A small hand-cranked musical movement needs a base that stands on a table, carries its sound and shows a name plate. Measure from the centre of the base's underside, x right and y back.

1. The movement's flat metal plate, 50.5 x 41 mm, sits on top, centred at (0, 3.7).
2. Two 2.6 mm tapping screws hold it at (-8.8, -12.6) and (21.9, 7.9). They reach 11.5 mm below the top face.
3. The crank handle passes beyond the right-hand end, down to 5.9 mm above the top face. Fingers need at least 20 mm between handle and table.
4. A name plate of 39 x 6.5 x 0.5 mm is glued to the front and must lie flush.
5. The tray has room for 80 x 60 mm. Mass is 60 g at most.
6. It is a gift, so it should look like furniture. Yearly need: 100,000.

Beech suits both the sound and the look. It is sawn from a bevelled strip with the grain along its length, then stained and lacquered.

- At 70 x 51 x 19.5 mm it holds the whole metal plate and weighs about 69 cm³ x 0.7 = 48 g.
- The height puts the handle's lowest point 19.5 + 5.9 = 25.4 mm above the table.
- The front top edge has a bevel 3.5 mm deep and 5 mm high. This leaves an upright face of 14.5 mm for the name plate.
- The recess is 40 x 7.5 mm and 0.5 mm deep, so the plate lies flush with 0.5 mm round it. Its corners have the router's 0.8 mm radius.
- The pilot holes are 1.8 mm across and 14 mm deep. They run 2.5 mm past the screw tips and leave 5.5 mm of wood below.

The model, in CadQuery:

```python
"""Block."""

import cadquery as cq

BLOCK_W = 70
BLOCK_D = 51
BLOCK_H = 19.5
BEVEL_D, BEVEL_H = 3.5, 5
BLOCK_SECTION = [(-BLOCK_D / 2, 0), (BLOCK_D / 2, 0), (BLOCK_D / 2, BLOCK_H), (BEVEL_D - BLOCK_D / 2, BLOCK_H), (-BLOCK_D / 2, BLOCK_H - BEVEL_H)]
PLAQUE_W = 39
PLAQUE_H = 6.5
PLAQUE_T = 0.5
PLAQUE_Z = 6.9
PLAQUE_GAP = 0.5
RECESS_R = 0.8  # the router's corner
PILOT_D, PILOT_DEPTH = 1.8, 14
BED_Y = 3.7  # the movement on the block
MOUNTS = [(-8.8, -16.3), (21.9, 4.2)]

recess = (
    cq.Workplane("XZ", origin=(0, -BLOCK_D / 2, PLAQUE_Z))
    .rect(PLAQUE_W + 2 * PLAQUE_GAP, PLAQUE_H + 2 * PLAQUE_GAP)
    .extrude(-PLAQUE_T)
    .edges("|Y")
    .fillet(RECESS_R)
)

result = (
    cq.Workplane("YZ")
    .polyline(BLOCK_SECTION)
    .close()
    .extrude(BLOCK_W / 2, both=True)
    .cut(recess)
    .copyWorkplane(cq.Workplane("XY", origin=(0, BED_Y, BLOCK_H)))
    .pushPoints(MOUNTS)
    .hole(PILOT_D, PILOT_DEPTH)
)
```
